In a rail terminal block this spring clamps a wire of 0.5 to 10 mm², with at least 12 N on 6 mm² (2.8 mm thick), and a finger lever must be able to draw it 4.1 mm clear of the contact face. Seen from the side, with the origin in a housing boss of 1.9 mm radius that tapers off to (3.6, -2.9), the copper window that holds the spring is 4.6 mm wide; its contact face starts at (0.9, -9.9) and runs right for 5.5 mm at 33° below level, and its rear face runs from (7.7, -3.1) to (9.1, -6.7). The lever's nose, 2.8 mm wide, waits just under (12, 0) and lifts about 5 mm, the nearest side wall is 3.1 mm from the middle plane, the surroundings reach 85 °C, and 500,000 are needed a year.

One strip can do three jobs here: hold on to the window, clamp the wire and take the lever's pull. Stainless 301 strip (1.4310 +C1900), 0.4 x 6 mm, is stamped and formed in a progressive die, then stress-relieved at 350 °C, which its yield depends on. The bow has an inner radius of 2 mm and goes round the boss. At about 14 N on 6 mm² it sees 14 x 12.8 / 0.16, roughly 1,100 MPa, against a yield of about 1,900.

The rear leg narrows to 3.2 mm, lies along the window's rear face and hooks under its rim. The clamping tongue, 3.5 wide, is lanced out of the pull arm from two 0.6 mm relief holes. That leaves two side strips of 1.2 mm, which pass the rear leg on both sides and end in feet over the lever's nose. A 0.5 mm slit separates them, so each side can be bent by itself. The feet have tabs bent up at a 1.6 mm radius.

Full opening is estimated at 1,800 MPa, close to yield, so the spring is preset.

The model shows the spring free, after presetting. Formed so that its tongue just touches the contact face, with a bow of 178°, it would have no preload: 6 mm² turns the bow by about 17°, which alone gives 14 x 17 / 24, about 10 N, 2 N short of the need. So the free bow stands 7° wider, with a turn of 171°, and 6 mm² then turns it by 24° in all, for the 14 N. With PRELOAD at 0 the model shows the spring as fitted.

The wider bow also shifts the pull arm along the rear leg that passes through it. Free, the leg reaches 4.45 mm along the arm's straight part, so the window for it ends at 5 mm. The 0.55 mm between them lets the bow stand about 4° wider still before presetting.

The model, in OpenSCAD:

```openscad
// Lever spring, free, after presetting; with PRELOAD = 0, as fitted.

$fn = 96;
EPS = 0.01;

PLAY = 0.1;

// the strip's thickness, then widths
SPRING_T = 0.4;
SPRING_W = 6;
TONGUE_W = 3.5;
SLIT = 0.5;

BEND_R = 4 * SPRING_T;

// Each run is a list of [length, turn, inner radius of the bend].
STUB = [0.45, 0, 0];  // the straight end that a forming slide needs

// lever clamp
HEADING = -52;
REAR = [[2.8, 0, 0]];
TAIL = [[0.3, 14, BEND_R], [4.65, -30, BEND_R], [1.5, 60, BEND_R], STUB];
PRELOAD = 7;  // degrees that the bow stands wider when free
LEG = [[0, 178 - PRELOAD, 2], [5.2, 0, 0]];
TONGUE = [[1.2, -24, BEND_R], [4.2, 0, 0]];
TAIL_W = 3.2;

PULL_ARM = [[0, 101, BEND_R], [6.8, -35, BEND_R], [2.2, 0, 0]];

// along the arm: end of the rear leg's window, start of the nose's eye
ARM_WINDOW = 5;  // clears the rear leg in the free spring too
ARM_EYE = 5.8;

// the tongue is lanced out of the arm, from two relief holes
EYE_W = TONGUE_W + PLAY;
RELIEF_D = 0.6;
RELIEF_PITCH = EYE_W - RELIEF_D + PLAY;

CROSSPIECE = [0.8, 5.4];  // length, width
TAB = [[0, -80, BEND_R], STUB];

// A place in the side view is [x, z, heading], its X axis turned up by heading.
// This one is x along and z above another place, and turned from it.
function at(place, x, z, turn = 0) =
    let (h = place[2])
    [place[0] + x * cos(h) - z * sin(h),
     place[1] + x * sin(h) + z * cos(h),
     h + turn];

// Where the middle of the strip arrives after a straight length and a bend.
function bent(place, length, turn, r) =
    let (arm = (turn < 0 ? -1 : 1) * (r + SPRING_T / 2))
    at(at(place, length, arm, turn), 0, -arm);

// Where the middle of the strip arrives after a run.
function follow(place, run, i = 0) =
    i == len(run) ? place
    : follow(bent(place, run[i][0], run[i][1], run[i][2]), run, i + 1);

// The places along the middle of a run, with the bends in small steps.
function path(place, run, i = 0) =
    i == len(run) ? []
    : let (length = run[i][0], turn = run[i][1], r = run[i][2],
           n = ceil(abs(turn) * $fn / 360))
      concat(
          turn == 0 ? [at(place, length, 0)]
                    : [for (k = [0:n]) bent(place, length, turn * k / n, r)],
          path(bent(place, length, turn, r), run, i + 1));

// A bent strip; it starts a little early, to overlap what it grows from.
module strip(place, run, width, t = SPRING_T, lead = EPS) {
    middle = concat([at(place, -lead, 0)], path(place, run));
    last = len(middle) - 1;
    outline = concat(
        [for (p = middle) let (q = at(p, 0, -t / 2)) [q[0], q[1]]],
        [for (i = [last:-1:0]) let (q = at(middle[i], 0, t / 2)) [q[0], q[1]]]);
    rotate([90, 0, 0])
        linear_extrude(width, center = true)
            polygon(outline);
}

// About the bow's centre: where the rear leg starts, where the bow starts,
// and where the tongue starts.
rear = at([0, 0, HEADING], 0, LEG[0][2] + SPRING_T / 2);
bow = at(rear, 0, 0, 180);
knee = follow(bow, LEG);

module clamp_spring() {
    strip(bow, LEG, SPRING_W);
    strip(rear, REAR, SPRING_W);
    strip(follow(rear, REAR), TAIL, TAIL_W);
    strip(knee, TONGUE, TONGUE_W);
}

bend = PULL_ARM[0];
nose = PULL_ARM[1];
end = PULL_ARM[2];
eye = follow(knee, [bend, [ARM_EYE, 0, 0]]);
crosspiece = follow(knee, PULL_ARM);

module pull_arm() {
    cut_t = SPRING_T + 2 * EPS;
    difference() {
        union() {
            difference() {
                strip(knee, PULL_ARM, SPRING_W);
                strip(knee, [bend, [ARM_WINDOW, 0, 0]], EYE_W, cut_t, 2 * EPS);
                strip(eye, [nose - [ARM_EYE, 0, 0], end + [EPS, 0, 0]], EYE_W, cut_t, 0);
            }
            strip(crosspiece, [[CROSSPIECE[0], 0, 0]], CROSSPIECE[1]);
            strip(at(crosspiece, 0, 0, 180), TAB, EYE_W - 2 * SLIT);
        }
        // the arm is slit, so that each side is bent by itself
        cube([40, SLIT, 40], center = true);
    }
}

difference() {
    union() {
        pull_arm();
        clamp_spring();
    }
    // relief holes
    translate([knee[0], 0, knee[1]])
        rotate([0, -knee[2], 0])
            for (side = [-1, 1])
                translate([0, side * RELIEF_PITCH / 2, 0])
                    cylinder(d = RELIEF_D, h = 2 * SPRING_T, center = true);
}
```
